- Steers a 6 mm lock rod at the end of a steel cabinet door, and holds the door to that rod when somebody pulls on it.
- Datum: the door's end at y = 0, negative into the door; z = 0 at the outer face, negative inward.
- The end has a rim 0.8 thick, back to z = -17, and a return there, 0.8 thick and 10.5 wide.
- The rod runs along y with its axis at z = -23.5. It slides 16 mm and leans up to 1.4 degrees when unlocked.
- Load: a 100 N pull on the locked door puts 50 N on each of its two rods. The door moves outward and the rod stays.
- 60,000 a year; garage damp.

The rod runs behind the door, outside its return, so the guide has to reach round that return. It is a stepped strip of 1.5 mm DC01, 32 wide. One wall lies on the inside of the rim, a step lies on the inside of the return, and a tab passes the return's edge and carries the rod's hole.

This makes the door's own return take the load. When the door is pulled outward, the rod holds the tab back, and the step is pressed on to the return. Spot welds then only keep the guide in place. Even without the return's support, the moment at the bend by the rim would be 50 x 11.2 = 560 N·mm, or 47 MPa over 32 x 1.5.

The tab clears the return by 1.5. Its hole is 6.6, which gives a leaning rod play, and its end corners are rounded at 5. A small progressive die pierces and folds it. It is coated with the door after welding.

The part in OpenSCAD (millimetres):

```openscad
// Rod guide. It lies in the door's end rim and its return, and takes a pull on the locked door; y points to the door's end.

$fn = 96;

T_SKIN = 0.8;
T_BRACKET = 1.5;
T_PLATE = 2;
DOOR_T = 17;
DOOR_RETURN = 10.5;
CAM_Z = -20;
ROD_D = 6;
SHOULDER_L = 3;
ROD_Z = CAM_Z - T_PLATE - SHOULDER_L / 2;
GUIDE_W = 32;                                // width
GUIDE_IN = DOOR_RETURN + 2 * T_BRACKET;      // its tab from the door's end

t = T_BRACKET;
rim = -T_SKIN - t;
step = T_SKIN + t - DOOR_T;
end = ROD_Z - ROD_D - t;
corner_r = 5;
eps = 0.01;

function arc(c, r, from, to, n = $fn / 4) =
    [for (i = [0:n]) let (a = from + (to - from) * i / n) c + r * [cos(a), sin(a)]];

// A sheet folded at right angles; the inside radius is t
module sheet() {
    rim_bend = [rim - t, step + t];
    tab_bend = [-GUIDE_IN + 2 * t, step - 2 * t];

    rotate([90, 0, 90])
        linear_extrude(GUIDE_W + 2 * eps, center = true)
            polygon(concat(
                [[rim, -2 * t]],
                arc(rim_bend, t, 0, -90),
                arc(tab_bend, 2 * t, 90, 180),
                [[-GUIDE_IN, end - eps], [-GUIDE_IN + t, end - eps]],
                arc(tab_bend, t, 180, 90),
                arc(rim_bend, 2 * t, -90, 0),
                [[rim + t, -2 * t]]
            ));
}

// Front view of the guide, with the tab's lower corners rounded
module outline() {
    hull() {
        for (side = [-1, 1])
            translate([side * (GUIDE_W / 2 - corner_r), end + corner_r])
                circle(corner_r);
        translate([-GUIDE_W / 2, end + corner_r])
            square([GUIDE_W, -end - corner_r]);
    }
}

module guide() {
    intersection() {
        sheet();
        rotate([90, 0, 0])
            linear_extrude(GUIDE_IN + eps)
                outline();
    }
}

module rod_hole() {
    translate([0, -GUIDE_IN - eps, ROD_Z])
        rotate([-90, 0, 0])
            cylinder(h = t + 2 * eps, d = ROD_D + 0.6);
}

difference() {
    guide();
    rod_hole();
}
```
